A massage robot's arm needs a foot between the cart's steel pedestal and its first joint. z is 0 on the pedestal and points up.

- Pedestal: four M8 threads on Ø132 at 45°, two Ø6 dowels on Ø132 at 0 and 180°.
- Joint: a Ø91.96 spigot, 12 long, enters from above. The foot's top face is at z 86, and the turning housing, Ø116, runs 1 mm above it. Eight radial M4x16 countersunk screws, 5.5 below that face, the first at 22.5°, hold the spigot. A Ø3 pin stands 2.2 proud of it at 0°, 3.5 below the face.
- A silicone band, 11 wide and 3 thick, covers the screws, flush at Ø116.
- A rubber ring of 114.5 bore hugs the foot at z 56.
- A cable with a Ø38 plug drops through; keep Ø60 clear.

Worst load: 150 N m, bending or twisting. Wiped with disinfectant. 300 a year.

I sand cast the foot in A356, flange down, turn it all over outside, bore the seat, drill it, mill the notch, and paint it with the underside, seat and holes masked. The spigot has only 0.04 mm of play, so a seat left as cast, or painted, would not take it. Paint under the flange would settle and slacken the M8 screws. Turning it from solid would waste most of a 150 mm bar, and 300 a year doesn't pay for a die.

The body is Ø116, so it lines up with the joint and fills the rubber ring. Its wall is 7 mm. At 150 N m this has only about 2.4 MPa, so casting and screws set the wall, not strength.

The flange is Ø149 and 12 thick. An M8 head of Ø13 on the Ø132 circle clears the body by 1.5 mm. Tilting about the flange's edge, 150 N m pulls the worst screw with about 0.7 kN.

At the top the Ø92 seat is 12 deep. Under it the bore narrows to Ø84, which gives the spigot a shoulder 4 mm wide, then opens to Ø102 in a slope. The plug passes easily. The screws' countersinks lie in a 9 mm wall, inside the band's recess, and a notch takes the pin.

CAD program (CadQuery, mm):

```python
"""Arm foot. z = 0 lies on the axis of the first joint's side port, 152 above the pedestal, and z points up: the foot runs from z -152 to -66."""

import math
import cadquery as cq

FOOT_DROP = 152
JOINT_GAP = 1  # between two links that turn on each other
DOWEL_FIT = 0.03  # holes are reamed so much under an m6 dowel to grip it, and over to slide on it
KEY_PIN, KEY_PROUD, KEY_DEEP = (3, 6), 2.2, 3.5  # the pin that clocks a spigot in its port: its size, how far it stands out, and how far it lies behind the port's face
RADIAL_SCREWS = 8


class LARGE:
    """One size of joint. Its z runs from the output toward the cap, and is 0 on the axis of the side port, which looks along x."""

    barrel = 116  # housing: outside diameter, output end
    nose = -65
    spigot = 92  # output flange in the next port: diameter and depth
    depth = 12
    band = 3  # thickness of the band over the radial screws
    screw = 4  # size of the screws


CLEAR = {2: 2.4, 2.5: 2.9, 3: 3.4, 4: 4.5, 5: 5.5, 6: 6.6, 8: 9}


def mouth(j):
    """z of the end face of the port that takes this joint's output."""
    return j.nose - JOINT_GAP


BAND_WIDTH = 11


def band_seat(j):
    return j.barrel / 2 - j.band


def notch_size(pin=KEY_PIN, deep=KEY_DEEP):
    """The notch for a pin that lies so deep behind a port's face: width, how far its round end's centre lies outside the bore, depth."""
    return pin[0] + 0.05, KEY_PROUD + 0.2, deep + pin[0] / 2 + 0.5


def port_way(j):
    """Diameter of the cored way behind a port's seat."""
    return j.spigot - 8


FOOT_D, FOOT_PCD, FOOT_FLANGE = 149, 132, 12
EDGE = 0.5  # chamfer


def foot_section():
    z, top, r = -FOOT_DROP, mouth(LARGE), LARGE.barrel / 2
    rim, bore, way = FOOT_D / 2, LARGE.spigot / 2, port_way(LARGE) / 2
    return [
        (r - 7, z),
        (rim - EDGE, z),
        (rim, z + EDGE),
        (rim, z + FOOT_FLANGE - EDGE),
        (rim - EDGE, z + FOOT_FLANGE),
        (r, z + FOOT_FLANGE),
        (r, top - BAND_WIDTH),
        (band_seat(LARGE), top - BAND_WIDTH),
        (band_seat(LARGE), top),
        (bore + EDGE, top),
        (bore, top - EDGE),
        (bore, top - LARGE.depth),
        (way, top - LARGE.depth),
        (way, top - LARGE.depth - 4),
        (r - 7, top - LARGE.depth - 14),
    ]


foot = cq.Workplane("XZ").polyline(foot_section()).close().revolve(360, (0, 0, 0), (0, 1, 0))

# screws and dowels in the flange
flange_top = cq.Workplane("XY", origin=(0, 0, FOOT_FLANGE - FOOT_DROP))
foot = foot.copyWorkplane(flange_top).polarArray(FOOT_PCD / 2, 45, 360, 4).hole(CLEAR[8], FOOT_FLANGE)
foot = foot.copyWorkplane(flange_top).polarArray(FOOT_PCD / 2, 0, 360, 2).hole(6 + DOWEL_FIT, FOOT_FLANGE)

# countersunk holes round the port, for the screws that hold the joint's spigot
for k in range(RADIAL_SCREWS):
    a = math.radians((180 + 360 * k) / RADIAL_SCREWS)
    out = cq.Vector(math.cos(a), math.sin(a), 0)
    seat = out * band_seat(LARGE) + cq.Vector(0, 0, mouth(LARGE) - BAND_WIDTH / 2)
    foot = foot.copyWorkplane(cq.Workplane(cq.Plane(seat, (0, 0, 1), out))).cskHole(
        CLEAR[LARGE.screw], 2.24 * LARGE.screw + 0.2, 90, depth=band_seat(LARGE) - LARGE.spigot / 2 + 1
    )

# the notch for the clocking pin
width, reach, depth = notch_size()
notch = (
    cq.Workplane("XY", origin=(LARGE.spigot / 2, 0, mouth(LARGE)))
    .slot2D(2 * reach + width, width)
    .extrude(depth, both=True)
)
foot = foot.cut(notch)

result = foot
```
